- Lifts a robot's turning quill by a ball nut that runs beside it.
- Datum: the quill's axis, x = 0, and the carriage's top, z = 0.
- Quill: two bearings with an outside of 37 mm, 18 mm high together, topped by a clamp plate at z = 0.5 with four M4 screws on Ø47 at 45°, 135°, 225° and 315°.
- Guide rod at x = -35: bush with an outside of 14 mm, 20 mm long.
- Ball nut at x = -65: M20 x 1 nose, 10 mm long; its body, Ø26, hangs below from z = -10.
- Rubber cushions, Ø26, meet it round the rod at both ends of travel.
- It slides in a shell with lobes of radius 34 (quill) and 18 (nut).
- Peak force 1000 N, either way.
- 400 a year.

The three axes must stay parallel or the lift binds, so all seats and the nut's thread are cut in one set-up, from 6061-T6 bar.

The outline has lobes of radius 28 and 16, which clear the shell by 6 and 2 mm. The body is 25 mm high. The quill's seat is 17.5 mm deep, so the 18 mm of bearings stand 0.5 mm proud and the plate clamps them; a 7.5 mm ledge carries them from below.

Behind x = -48 the tail is only 10 mm thick, as long as the nut's nose, so the nut's body can hang under it. That step lies exactly at the cushion's far edge, which keeps a full face for the cushion.

The tail's root is the weak section: 1000 N x 17 mm over 32 x 10 mm gives 32 MPa, little for this alloy.

The model, in OpenSCAD:

```openscad
// Carriage. Here z = 0 is its underside, so the brief's datum, its top, lies at z = 25.

$fn = 96;
eps = 1;

LEAD = 0.5;  // lead-in chamfer of seats, spigots and shaft ends
CLAMP_GAP = 0.5;  // what clamps a bearing's ring stays so far off its own seat
SCREW_D = 4;
SCREW_PITCH = 0.7;
SCREW_DEPTH = 11;

CARRIAGE_BEARING_OUTSIDE = 37;
CARRIAGE_BEARING_WIDTH = 9;
ROD_BUSH_OUTSIDE = 14;
TAIL_OFFSET = 65;
WAIST_R = 12;
ROD_X = -35;
BALL_NUT_THREAD = 20;
CARRIAGE_R = 28;
CARRIAGE_TAIL_R = 16;
CARRIAGE_TAIL_H = 10;
CARRIAGE_STEP = 48;
CARRIAGE_LEDGE = 7.5;  // under its bearings
CARRIAGE_SCREWS_R = 23.5;

CARRIAGE_PLATE_Z = CARRIAGE_LEDGE + 2 * CARRIAGE_BEARING_WIDTH;
CARRIAGE_BORE = 32.5;
CARRIAGE_H = CARRIAGE_PLATE_Z - CLAMP_GAP;

// Two lobes, about the quill and about the ball screw.
module keyhole(lobe_r, tail_r, waist_r) {
    offset(r = -waist_r) offset(delta = waist_r) {
        circle(lobe_r);
        hull() {
            circle(tail_r);
            translate([-TAIL_OFFSET, 0]) circle(tail_r);
        }
    }
}

// A bore with a lead-in chamfer, from its mouth at z = 0 down.
module bore(d, depth) {
    r = d / 2;
    rotate_extrude()
        polygon([
            [0, -depth], [r, -depth], [r, -LEAD],
            [r + LEAD, 0], [r + LEAD, eps], [0, eps]
        ]);
}

// A round hole from z = 0 down.
module drill(d, depth) {
    translate([0, 0, -depth]) cylinder(d = d, h = depth + eps);
}

module tapped(d, pitch, depth) {
    drill(d, depth);
    drill(d - pitch, depth + 2.5 * pitch);
}

difference() {
    linear_extrude(CARRIAGE_H)
        keyhole(CARRIAGE_R, CARRIAGE_TAIL_R, WAIST_R);

    translate([-CARRIAGE_STEP - TAIL_OFFSET, -TAIL_OFFSET / 2, -eps])
        cube([TAIL_OFFSET, TAIL_OFFSET, CARRIAGE_H - CARRIAGE_TAIL_H + eps]);

    // bearing seat and the bore through its ledge
    translate([0, 0, CARRIAGE_H])
        bore(CARRIAGE_BEARING_OUTSIDE, CARRIAGE_H - CARRIAGE_LEDGE);
    translate([0, 0, CARRIAGE_LEDGE])
        bore(CARRIAGE_BORE, CARRIAGE_LEDGE + eps);

    // rod bush
    translate([ROD_X, 0, CARRIAGE_H])
        bore(ROD_BUSH_OUTSIDE, CARRIAGE_H + eps);

    // clamp screws
    for (a = [45 : 90 : 315])
        rotate([0, 0, a])
            translate([CARRIAGE_SCREWS_R, 0, CARRIAGE_H])
                tapped(SCREW_D, SCREW_PITCH, SCREW_DEPTH);

    // ball nut thread
    translate([-TAIL_OFFSET, 0, CARRIAGE_H])
        drill(BALL_NUT_THREAD, CARRIAGE_TAIL_H + eps);
}
```
